At each corner of a drone's landing gear a leg meets a skid, and this part joins them; 600 a year. Datum: where the two axes cross, z up the leg. The leg is a tube of 20 mm outside and 16 mm inside, cut square at z = 16. The skid is a 15 mm tube that runs straight through, horizontal, while the leg leans 9.6 degrees along it. Both are bonded. The same part must serve all four corners. The skid's axis rides 10.5 mm above the ground, and this part touches down together with the skids' end caps, on anything from grass to concrete. A hard landing puts about 430 N through each corner.

I turn it from 6061 bar: a plug, a shoulder and a ball on one axis, with the skid's hole drilled across afterwards.

The plug is 15.7 mm across and 30 mm long, which leaves a 0.15 mm glue line in the leg and, without the 1 mm chamfer at its tip, gives 1,430 mm² of bond. The tube's end rests on the 20 mm shoulder, so landing loads press metal on metal and the glue only holds the parts together.

The ball is 21 mm across. It just reaches the ground and has no edge to catch, at whatever angle the leg leans. The skid's hole is 15.3 mm, tilted 9.6 degrees from square, and leaves 2.85 mm of metal on each side. Turned half round, the same piece fits the opposite lean.

An 11 mm bore from the top lightens the plug. It stops at z = 13, over 4 mm above the skid's hole.

The model, in build123d:

```python
"""Skid tee. A ball foot with the skid through it; its z runs up the leg."""

import math
from build123d import *

ARM_COUNT = 6
BELLY_Z = 298
CLAMP_R = 144
FOOT_SCREW_Y = 19
GLUE = 0.15
LEG_D = 20
LEG_WALL = 2
LEG_Y = 180
LEG_END = 16
SHOE = (24, 38, 16)
SKID_D = 15
SKID_EYE_D = 21
TEE_PLUG_L = 30
TEE_BORE = 11
ALONG_Y = Rot(-90, 0, 0)
CUT = Mode.SUBTRACT
SPOKES = [Rot(0, 0, 360 * k / ARM_COUNT) for k in range(ARM_COUNT)]
FOOT_HOLES = [tuple((spoke * Pos(CLAMP_R, side * FOOT_SCREW_Y)).position)[:2] for spoke in SPOKES for side in (-1, 1)]
SHOE_X, LEG_TOP_Y = FOOT_HOLES[3]  # x and y of a bolt at the leg's top; the y sets the leg's lean
SKID_Z, LEG_TOP_Z = SKID_EYE_D / 2, BELLY_Z - SHOE[2]
LEG_LEAN = math.degrees(math.atan2(LEG_Y - LEG_TOP_Y, LEG_TOP_Z - SKID_Z))
TEE_PLUG_R, TEE_TOP, TEE_FLOOR = LEG_D / 2 - LEG_WALL - GLUE, LEG_END + TEE_PLUG_L, LEG_END - 3
TEE = [(TEE_PLUG_R - 1, TEE_TOP), (TEE_PLUG_R, TEE_TOP - 1), (TEE_PLUG_R, LEG_END), (LEG_D / 2, LEG_END), (SKID_EYE_D / 2, LEG_END - 4), (SKID_EYE_D / 2, 0)]

with BuildPart() as tee:
    with BuildSketch(Plane.XZ):
        with BuildLine():
            Polyline((0, -SKID_EYE_D / 2), (0, TEE_FLOOR), (TEE_BORE / 2, TEE_FLOOR), (TEE_BORE / 2, TEE_TOP), *TEE)
            RadiusArc(TEE[-1], (0, -SKID_EYE_D / 2), SKID_EYE_D / 2)
        make_face()
    revolve(axis=Axis.Z)
    with Locations(Rot(LEG_LEAN, 0, 0) * ALONG_Y):
        Cylinder(SKID_D / 2 + GLUE, 2 * SKID_EYE_D, mode=CUT)

result = tee.part
```
